A humanoid's left shin is split lengthwise; this is the half toward the other leg. Datum: the knee axis in the split plane; x outward, y backward, z up.

- Knee drive: output face at x -32, looking inward, 54 diameter; six M5 on a 36 circle, two 3 mm dowels. Its screws are set from outside, under a cap of 48.7 diameter that reaches 7 mm deep. The thigh's ring ends at x -30.
- Outer half: meets at x 0, with M4 screws from its side at (y, z) -68, -66; -16, -256; -2, -256.
- Ankle pin: 10 diameter at z -298. The foot's spacer ends at x -17.2, and the pin's washer sits at x -23.
- The ankle drive, 79 diameter at y -6, z -108, hangs on the outer half and reaches into this one with its crank and rod, which work toward the heel.

The knee gives 120 Nm at peak; the leg carries 500 N. 100 a year.

This half takes all of the knee's 120 Nm, through six screws at 1.1 kN each, and carries it into the shin. It is milled from 6061-T6, inside and outside.

The knee's hub stands in to x -31, 1 mm from the thigh's ring. Its screws clamp 7 mm and are reached through a 49 mm bore from outside.

Below the hub the shell is hollowed in steps that follow its outside and leave walls of about 2 mm; the floor of the deepest step thins to 1.6 mm at its lower end. It stays open at the top for the thigh and behind for the rod. An 80 mm bore clears the ankle drive; between x -33 and -36 it thins the rear rim beside it to 0.8 mm, along some 30 mm of the shin. Two ribs, 4.5 mm wide, run from the hub: one down toward the ankle and one to the front screw, so the thin cheek does not carry the torque alone.

The three M4 threads are in this half. Two have seats for hollow dowels, which locate the halves. The tip narrows to 5.8 mm between foot and washer, with a 10 mm hole for the pin.

CAD program (CadQuery, mm):

```python
"""Left shin inner."""

import math
import cadquery as cq

SHIN = 298                  # knee to ankle
CLEAR = {5: 5.5}
DOWEL = 3
DOWEL_PROUD = 3
PRESS = 0.02
SLIP = 0.03
DOWEL_SEAT = 3.6
PILOT_PLAY, PILOT_DEPTH = 0.1, 1
WALL = 2
CORNER = 5.5
KNEE_FACE, KNEE_ROLLER, OUT_CIRCLE, OUT_SCREW = -26, 50, 36, 5
ANKLE_RIM = 79
OUTPUT = 6
SHOULDER_STEP = 4                        # a shoulder is so much wider than the bearing ring's seat
OUT_ANGLES = range(30, 390, 60)
DOWEL_ANGLES = (60, -60)
HUB_GRIP = 7
SHIN_HALF, SHIN_INSIDE = 46, 33
SHIN_ROWS = ((62, -80, 33, 46, -62), (-60, -77, 32, 46, -58), (-115, -68, 29, 44, -48), (-285, -15, 12, 26, -8), (-314, -11, 12, 24, -5))
SHIN_TOP = ((-90, 45), (-12, 58), (20, 57), (35, 43))
SHIN_REAR = ((35, -114, 15), (20, -172, 60), (21, -256, 6), (13, -272, 8))
SHIN_BEVEL, SHIN_TIP_R, SHIN_TIP = 11, 13, (17.2, 23)
ANKLE_DRIVE, ANKLE_SEAT = (-6, -108), 36
SHIN_TIES = ((-68, -66), (-16, -256), (-2, -256))
SHIN_STEPS = (11, 14, 17, 20.5, 23.5, 26, 28.5, 31, SHIN_INSIDE, ANKLE_SEAT, 38, 40, 42, 44)      # depths of the pockets
ANKLE_PIN = 10


def circle_of(d, angles):
    """Points (y, z) on a circle about the knee, by their angles from +z."""
    return [(d / 2 * math.sin(math.radians(a)), d / 2 * math.cos(math.radians(a))) for a in angles]


def outline(*corners):
    """A polygon; a third number rounds that corner."""
    area = sum(a[0] * b[1] - b[0] * a[1] for a, b in zip(corners, corners[1:] + corners[:1]))
    points = [cq.Vector(c[0], c[1], 0) for c in (corners if area > 0 else corners[::-1])]
    face = cq.Face.makeFromWires(cq.Wire.makePolygon(points, close=True))
    for u, v, *radius in corners:
        if radius:
            corner = min(face.Vertices(), key=lambda p: math.hypot(p.X - u, p.Y - v))
            face = face.fillet2D(radius[0], [corner])
    return face


def disc(d, at=(0, 0)):
    return cq.Face.makeFromWires(cq.Wire.makeCircle(d / 2, cq.Vector(*at, 0), cq.Vector(0, 0, 1)))


def pad(u0, u1, v0, v1):
    return outline((u0, v0), (u1, v0), (u1, v1), (u0, v1))


def bar(a, b, width):
    du, dv = b[0] - a[0], b[1] - a[1]
    slot = (cq.Workplane("XY", origin=((a[0] + b[0]) / 2, (a[1] + b[1]) / 2, 0))
            .slot2D(math.hypot(du, dv) + width, width, math.degrees(math.atan2(dv, du))))
    return cq.Face.makeFromWires(slot.val())


def phase(z):
    """The angle of a complex number."""
    return math.atan2(z.imag, z.real)


def unit(angle):
    """The complex number of length 1 at that angle."""
    return complex(math.cos(angle), math.sin(angle))


def track(a, m, b):
    """The line or arc through three points (complex numbers), as t -> (point, normal to its left), and q -> distance."""
    sweep = 2 * phase((b - m) / (m - a))
    if abs(sweep) < 2e-3:
        return lambda t: (a + (b - a) * t, 1j * (b - a) / abs(b - a)), lambda q: abs(a + (b - a) * min(max(((q - a) / (b - a)).real, 0), 1) - q)
    centre = (a * unit(sweep) - b) / (unit(sweep) - 1)
    spoke = a - centre
    return (lambda t: (centre + spoke * unit(sweep * t), -math.copysign(1, sweep) * spoke / abs(spoke) * unit(sweep * t)),
            lambda q: abs(abs(q - centre) - abs(spoke)) if 0 <= phase((q - centre) / spoke) / sweep <= 1 else min(abs(q - a), abs(q - b)))


def tracks(wire, counter_clockwise):
    """A closed wire as lines and arcs in running order, with a fan of normals at each corner that turns right."""
    loose = []
    for edge in wire.Edges():
        kind, length = edge.geomType(), edge.Length()
        count = 1 if kind == "LINE" else math.ceil(length / (2 * edge.radius() if kind == "CIRCLE" else 30))
        points = [complex(p.x, p.y) for p in edge.positions([k / (2 * count) for k in range(2 * count + 1)])]
        loose += [points[k:k + 3] for k in range(0, 2 * count, 2) if length > 1e-3]
    chain = [loose.pop()]
    while loose:
        k, way = min(((k, way) for k in range(len(loose)) for way in (1, -1)), key=lambda kw: abs(loose[kw[0]][::kw[1]][0] - chain[-1][2]))
        chain.append(loose.pop(k)[::way])
    if (sum((a.conjugate() * m + m.conjugate() * b).imag for a, m, b in chain) > 0) != counter_clockwise:
        chain = [three[::-1] for three in chain[::-1]]
    chain, out = [track(*three) for three in chain], []
    for (spot, gap), (following, _) in zip(chain, chain[1:] + chain[:1]):
        (corner, normal), turn = spot(1), phase(following(0)[1] / spot(1)[1])
        out.append((spot, gap))
        if turn < -1e-4:
            out.append((lambda t, p=corner, n=normal, a=turn: (p, n * unit(a * t)), None))
    return out


def eased(shape, radius, wall=0):
    """The faces that a cutter of that radius clears of a pocket, leaving a wall."""
    edges = [t for face in shape.Faces() for k, wire in enumerate([face.outerWire(), *face.innerWires()]) for t in tracks(wire, k == 0)]
    reach, runs = radius + wall, []

    def at(spot, t, off):
        point, normal = spot(t)
        return point + normal * off

    def free(spot, t):
        centre = at(spot, t, reach)
        return all(gap(centre) > reach - 1e-10 for _, gap in edges if gap)

    for spot, _ in edges:       # the stretches that the cutter can touch
        count = 4 + int(abs(at(spot, 0, reach) - at(spot, 1, reach)))
        marks, was = [], False
        for k in range(count + 1):
            if free(spot, k / count) != was:
                lo, hi = max(k - 1, 0) / count, k / count
                for _ in range(40 * bool(k)):
                    lo, hi = ((lo + hi) / 2, hi) if free(spot, (lo + hi) / 2) == was else (lo, (lo + hi) / 2)
                marks, was = marks + [hi], not was
        marks += [1] * was
        runs += [(spot, t0, t1) for t0, t1 in zip(marks[::2], marks[1::2]) if abs(at(spot, t0, reach) - at(spot, t1, reach)) > 0.05]
    loops = []
    while runs:                 # joined by arcs of the cutter's own radius
        loop = [runs.pop()]
        while (near := min(runs + loop[:1], key=lambda run: abs(at(run[0], run[1], reach) - at(loop[-1][0], loop[-1][2], reach)))) is not loop[0]:
            loop.append(runs.pop(runs.index(near)))
        bows = []
        for (spot, t0, t1), (following, u0, _) in zip(loop, loop[1:] + loop[:1]):
            end, centre = at(spot, t1, wall), at(spot, t1, reach)
            turn = phase(following(u0)[1] / spot(t1)[1])
            bows += [(at(spot, (t0 + t1) / 2, wall), end), (centre + (end - centre) * unit((turn + 2 * math.pi * (turn < -1)) / 2), at(following, u0, wall))]
        bows = [bow for bow, before in zip(bows, bows[-1:] + bows) if abs(bow[1] - before[1]) > 0.03]
        threes = [(before[1], *bow) for bow, before in zip(bows, bows[-1:] + bows)]
        parts = []
        for a, m, b in threes:
            start, middle, stop = [cq.Vector(p.real, p.imag, 0) for p in (a, m, b)]
            bent = abs(((m - a) / (b - a)).imag * abs(b - a)) > 1e-4
            parts.append(cq.Edge.makeThreePointArc(start, middle, stop) if bent else cq.Edge.makeLine(start, stop))
        loops.append((sum((a.conjugate() * m + m.conjugate() * b).imag for a, m, b in threes) > 0, cq.Wire.assembleEdges(parts)))
    islands = [wire for outer, wire in loops if not outer]
    faces = []
    for outer, wire in loops:
        if outer:
            whole = cq.Face.makeFromWires(wire)
            faces.append(cq.Face.makeFromWires(wire, [w for w in islands if whole.distance(w.Vertices()[0]) < 1e-6]))
    return faces


def side_view(x):
    """The place of a side view (y, z) at that x."""
    return cq.Location(cq.Plane.named("YZ", (x, 0, 0)))


def cut_at(body, x):
    """A body's section, in the side view."""
    place = side_view(x)
    return body.intersect(pad(-500, 500, -500, 500).moved(place)).moved(place.inverse)


def slab(faces, start, end):
    """Side view faces, extruded from one x to another."""
    place, along = side_view(start), cq.Vector(end - start, 0, 0)
    return cq.Compound.makeCompound([cq.Solid.extrudeLinear(face.moved(place), along) for face in faces])


def tidy(work):
    """Merges the faces that continue each other, as long as the solid stays sound."""
    shape = work.val()
    merged = shape.clean()
    if shape.isValid() and not merged.isValid():
        return work
    return cq.Workplane(obj=merged)


def terraces(shell, body, depths, within, keep):
    """A stepped pocket that follows the body's outside at the wall's thickness. within and keep bound it, and it stays the wall's thickness off them as well."""
    for start, end in zip(depths, depths[1:]):
        room = cut_at(body, -(end + WALL - 0.5)).intersect(within).clean()
        for island in keep:
            room = room.cut(island).clean()
        faces = eased(room, CORNER, wall=WALL)
        if faces:
            shell = tidy(shell.cut(slab(faces, -start, -end), clean=False))
    return shell


def rods(d, spots, start, end):
    """Cylinders along x, at points of the side view."""
    return cq.Workplane("YZ", origin=(start, 0, 0)).pushPoints(spots).circle(d / 2).extrude(end - start)


def shin_side_view(drop):
    (y0, z0), (y1, z1), (y2, z2), (y3, z3) = SHIN_TOP
    tip, back = SHIN_TIP_R, drop / 4
    return outline((y0, z0 - drop), (y1, z1 - drop, 40), (y2 - back, z2 - drop, 15), (y3 - back, z3 - drop), *[(y - back, z, r) for y, z, r in SHIN_REAR[:1]], *SHIN_REAR[1:],
                   (tip, -SHIN - tip, tip - 0.01), (-tip, -SHIN - tip, tip - 0.01), (-tip, 12 - SHIN, 20), (y0, -100))


def shin_loft():
    def section(front, flat, half, shoulder):
        return outline((-flat, front), (flat, front), (half, shoulder), (half, 60), (-half, 60), (-half, shoulder))

    wires = [section(*row).moved(cq.Location(cq.Vector(0, 0, z))).outerWire() for z, *row in SHIN_ROWS]
    return cq.Solid.makeLoft(wires, True).clean()


def shin_body(loft):
    edge = SHIN_HALF - SHIN_BEVEL
    views = [(-SHIN_HALF - 1, SHIN_BEVEL), (-edge, 0), (edge, 0), (SHIN_HALF + 1, SHIN_BEVEL)]
    wires = [shin_side_view(drop).moved(side_view(x)).outerWire() for x, drop in views]
    return tidy(cq.Workplane(obj=loft.intersect(cq.Solid.makeLoft(wires, True)))).val()


inside, outside = SHIN_TIP
within, channel = pad(-90, 70, -277, 70), SHIN_STEPS.index(SHIN_INSIDE)
flange_d = KNEE_ROLLER + SHOULDER_STEP
hub_core = flange_d + 1
lobes = [bar(SHIN_TIES[0], (-90, SHIN_TIES[0][1]), 7), bar(SHIN_TIES[2], (-50, SHIN_TIES[2][1]), 7), pad(-40, 1.5, -300, SHIN_TIES[2][1])]
ribs = [disc(hub_core), bar((0, 0), (-6, -200), 0.5), bar((0, 0), (-75, -80), 0.5)]       # the outer cheek houses the ankle's lead

loft = shin_loft()
body = shin_body(loft)
shell = tidy(cq.Workplane(obj=body).intersect(slab([pad(-500, 500, -500, 500)], 0, -100), clean=False))
shell = tidy(shell.cut(slab([disc(ANKLE_RIM + 1, ANKLE_DRIVE)], 0, -ANKLE_SEAT), clean=False))
shell = terraces(shell, loft, (0, *SHIN_STEPS[:channel + 1]), within, lobes)       # open at the top and behind
shell = terraces(shell, body, SHIN_STEPS[channel:], within, lobes + ribs)

# the gap for the foot's bracket
gap = outline((-40, -330, CORNER), (60, -330, CORNER), (60, -262, CORNER), (6, -262, CORNER), (6, -279), (-40, -279, CORNER))
shell = tidy(
    shell.cut(slab([gap], 0, -inside), clean=False)
    .cut(slab([pad(-30, 30, -330, 15 - SHIN)], -outside, -30), clean=False)
    .cut(rods(ANKLE_PIN, [(0, -SHIN)], -outside, 0), clean=False)
)

# A forked link's cheek: screwed to the drive's output on the inner side
face = KNEE_FACE - OUTPUT
boss = (
    cq.Workplane(cq.Plane((-SHIN_INSIDE, 0, 0), (0, 0, 1), (1, 0, 0)))
    .cylinder(face + PILOT_DEPTH + SHIN_INSIDE, hub_core / 2 + WALL, centered=(True, True, False))
)

# A bore with a lead-in.
cap_r = OUT_CIRCLE / 2 + OUT_SCREW + 1.5
cap_bore = (
    cq.Workplane("XY")
    .polyline([(-SHIN_HALF, 0), (-SHIN_HALF, cap_r + 0.3), (-SHIN_HALF + 0.3, cap_r), (face - HUB_GRIP, cap_r), (face - HUB_GRIP, 0)])
    .close()
    .revolve(360, (0, 0, 0), (1, 0, 0))
)

shell = tidy(
    # Reamed counterbores for the hollow dowels across a seam: tight in the tapped half.
    shell.cut(rods(4 + 2 - PRESS, SHIN_TIES[::2], 0, -DOWEL_SEAT), clean=False)
    .union(boss, clean=False)
    # The pilot recess, dowel holes and screw holes in a piece that lies on a drive's output.
    .cut(rods(flange_d + PILOT_PLAY, [(0, 0)], face, face + PILOT_DEPTH), clean=False)
    .cut(rods(DOWEL + SLIP, circle_of(OUT_CIRCLE, DOWEL_ANGLES), face, face - DOWEL_PROUD - 0.6), clean=False)
    .cut(rods(CLEAR[OUT_SCREW], circle_of(OUT_CIRCLE, OUT_ANGLES), face, face - HUB_GRIP), clean=False)
    .cut(cap_bore, clean=False)
    .cut(rods(4, SHIN_TIES, 0, -13), clean=False)
)

result = cq.Workplane(obj=shell.val().fix())
```
